This is the stiff spine inside a foam prosthetic foot; 300 a year. Datum: floor z = 0, pylon axis x = y = 0, toes toward +x, inner side −y.

- On top, at z = 63, sits a steel ankle plate from x = −20 to 28, 40 wide, with a spigot 16 in diameter and 11 long on the axis. A 4 × 16 spring pin at x = −14 stands 4 proud to stop it turning.
- One M10 bolt comes from below over a 20 mm washer at z = 40 and pulls 25 kN.
- A foam heel cushion fills the room below z = 40 at the rear.
- Canvas belting lies under the forefoot at z = 11, on M4 screws at (77, −10) and (77, 3), and must be free to bend upward at the toes.
- The foot's crown is 36 high at x = 85, 29 at 110 and 25 at 135.
- Ultimate load: 4,025 N, nearly straight up, at x = 128, y = −20. A step is a third of that.
- Foam is poured round it and must not slip. The gap between its nose and the belting is taped shut first, and stays hollow.

The load lands at x = 128, so the keel must reach past it: its nose ends at 134 and widens inward to y = −26, under the load. The crown leaves little depth there, and the bolt presses 25 kN / 219 mm² = 114 MPa on average under its washer. Both call for metal, and 7075-T6 yields at 500 MPa. I estimate 250 MPa at the ultimate load and 320 at the belting screws' holes, still to be tested.

Milling from the side gives the profile: 23 mm deep at the bolt, a ramp down the instep, and a nose whose underside rises 2.9 mm on an R200 rocker, so that the belting can bend. Four cross windows, 8 to 13 mm wide, save weight and let the foam lock in. A second cut from above and below makes the plan, with a waist of about 24 mm under the instep, and the holes. The spigot's bore is 12 deep for an 11 mm spigot, so the bolt clamps on the plate alone.

The bolt's washer needs a flat seat. The R50 blend into the ramp begins at x = 6.3, and left whole it would hang 0.14 mm below z = 40 at the washer's edge, x = 10, and tilt the washer. A spot face 22 mm in diameter at z = 40 round the bolt's hole, cut from below with the holes, takes it away there, so that the 114 MPa hold.

The part in CadQuery (millimetres):

```python
"""Keel."""

import math
import cadquery as cq

ANKLE_Z = 54.5  # centre of the dome on the ankle plate
ANKLE_PLATE_Z = 13.5  # from that centre up to the ankle plate's top
LEAD_IN = 0.5
CAP_Z = ANKLE_Z + ANKLE_PLATE_Z  # the ankle plate's top
KEEL_W = 34
FOOT_PLATE_X = (-20, 28)
FOOT_PLATE_T = 5
KEEL_TOP = CAP_Z - FOOT_PLATE_T
KEEL_REAR_X, KEEL_HEEL_Z = -33, 40
KEEL_TAIL_T, KEEL_TAIL_BLEND = (3, 8), 9  # the ledge over the heel wedge, at its tip and its root
KEEL_RAMP_X = (20, 69)
KEEL_SOLE_Z = 11
KEEL_INSTEP = (88, 24)
KEEL_NOSE_X, KEEL_NOSE_Z, KEEL_NOSE_R, KEEL_BLEND, KEEL_CORNER = 134, 18, 1.5, 50, 10
KEEL_PLAN = [  # x, inner and outer edge: a waist under the instep, and a nose under the ball of the foot
    (KEEL_REAR_X, -KEEL_W / 2, KEEL_W / 2), (22, -KEEL_W / 2, KEEL_W / 2), (52, -14, 9), (110, -26, 12), (KEEL_NOSE_X, -26, 12),
]
KEEL_WINDOWS = [(21, 50, 13), (37, 43, 13), (52, 34, 10), (65, 26, 8)]  # x, z, diameter: they lighten it and key the foam
ROCKER_X, ROCKER_R = 100, 200  # the foot rolls over, and the belting bends, on this curve
FOOT_BOLT_HOLE = 11
SPOT_FACE_D = 22  # the bolt's 20 mm washer lies flat on it, where the blend into the ramp would tilt it
SPIGOT_D, SPIGOT_L, SPIGOT_PLAY = 16, 11, 0.2  # it holds the bolt's thread and locates the plate; the bolt clamps on the plate alone
SPIGOT_BORE_L = SPIGOT_L + 1
DOWEL_X = -14  # a spring pin in the keel keeps the plate from turning
SPRING_PIN_D = 4  # nominal diameter: that of the drilled hole
SPRING_PIN_L = 16  # length
DOWEL_PROUD = 4
BELT_SCREW, BELT_SCREW_PITCH = (4, 10), 0.7
BELT_SCREWS = [(77, -10), (77, 3)]  # in the keel's chin, where it is deep; the stress still peaks at their holes
BELT_THREAD_L = 7.5
BELT_DRILL_L = 9


def tan(degrees):
    return math.tan(math.radians(degrees))


def leg(hypotenuse, other):
    return math.sqrt(max(hypotenuse**2 - other**2, 0))


def tapped_hole(d, pitch, thread_l, drill_l):
    """A blind tapped hole from z = 0 upward, to be subtracted."""
    core = (d - pitch) / 2
    return (
        cq.Workplane("XZ")
        .polyline([(0, 0), (d / 2, 0), (d / 2, thread_l), (core, thread_l), (core, drill_l), (0, drill_l + core * tan(20))])
        .close()
        .revolve(360, (0, 0, 0), (0, 1, 0))
    )


def edges_at(*points):
    """Selects the edges across the keel at these (x, z) corners of its profile."""
    first, second = [cq.selectors.NearestToPointSelector((x, 0, z)) for x, z in points]
    return first + second


def keel_profile():
    rocker = [(x, KEEL_SOLE_Z + ROCKER_R - leg(ROCKER_R, x - ROCKER_X)) for x in (ROCKER_X, (ROCKER_X + KEEL_NOSE_X) / 2, KEEL_NOSE_X)]
    tail, arch, chin = (FOOT_PLATE_X[0], KEEL_HEEL_Z + KEEL_TAIL_T[1]), (KEEL_RAMP_X[0], KEEL_HEEL_Z), (KEEL_RAMP_X[1], KEEL_SOLE_Z)
    return (
        cq.Workplane("XZ")
        .moveTo(*rocker[0])
        .threePointArc(rocker[1], rocker[2])
        .polyline(
            [
                (KEEL_NOSE_X, KEEL_NOSE_Z), KEEL_INSTEP, (FOOT_PLATE_X[1], KEEL_TOP), (FOOT_PLATE_X[0], KEEL_TOP), tail,
                (KEEL_REAR_X, KEEL_HEEL_Z + KEEL_TAIL_T[0]), (KEEL_REAR_X, KEEL_HEEL_Z), arch, chin,
            ],
            includeCurrent=True,
        )
        .close()
        .extrude(KEEL_W, both=True)
        .edges("|Y and >X").fillet(KEEL_NOSE_R)
        .edges("|Y").edges(edges_at(KEEL_INSTEP, arch)).fillet(KEEL_BLEND)
        .edges("|Y").edges(edges_at(tail, chin)).fillet(KEEL_TAIL_BLEND)
    )


def keel_plan():
    outline = [(x, inner) for x, inner, _ in KEEL_PLAN] + [(x, outer) for x, _, outer in KEEL_PLAN[::-1]]
    plan = (
        cq.Sketch()
        .polygon([*outline, outline[0]])
        .vertices("not (<X or >X)").fillet(KEEL_BLEND)
        .reset()
        .vertices("<X or >X").fillet(KEEL_CORNER)
        .reset()
    )
    return cq.Workplane("XY").placeSketch(plan).extrude(KEEL_TOP)


def keel_blank():
    blank = keel_profile().intersect(keel_plan())
    for x, z, d in KEEL_WINDOWS:
        blank = blank.cut(cq.Workplane("XZ").moveTo(x, z).circle(d / 2).extrude(KEEL_W, both=True))
    return blank


keel = (
    keel_blank()
    .faces(">Z").workplane(origin=(0, 0, KEEL_TOP))
    .cboreHole(FOOT_BOLT_HOLE, SPIGOT_D + SPIGOT_PLAY, SPIGOT_BORE_L)
    .faces(">Z").workplane(origin=(0, 0, KEEL_TOP))
    .cskHole(FOOT_BOLT_HOLE, SPIGOT_D + SPIGOT_PLAY + 2 * LEAD_IN, 90)
    .cut(cq.Workplane("XY").circle(SPOT_FACE_D / 2).extrude(KEEL_HEEL_Z))  # the spot face, cut from below
    .faces(">Z").workplane(origin=(DOWEL_X, 0, KEEL_TOP))
    .hole(SPRING_PIN_D, SPRING_PIN_L - DOWEL_PROUD)
)
belt_hole = tapped_hole(BELT_SCREW[0], BELT_SCREW_PITCH, BELT_THREAD_L, BELT_DRILL_L)
for x, y in BELT_SCREWS:
    keel = keel.cut(belt_hole.translate((x, y, KEEL_SOLE_Z)))

result = keel
```
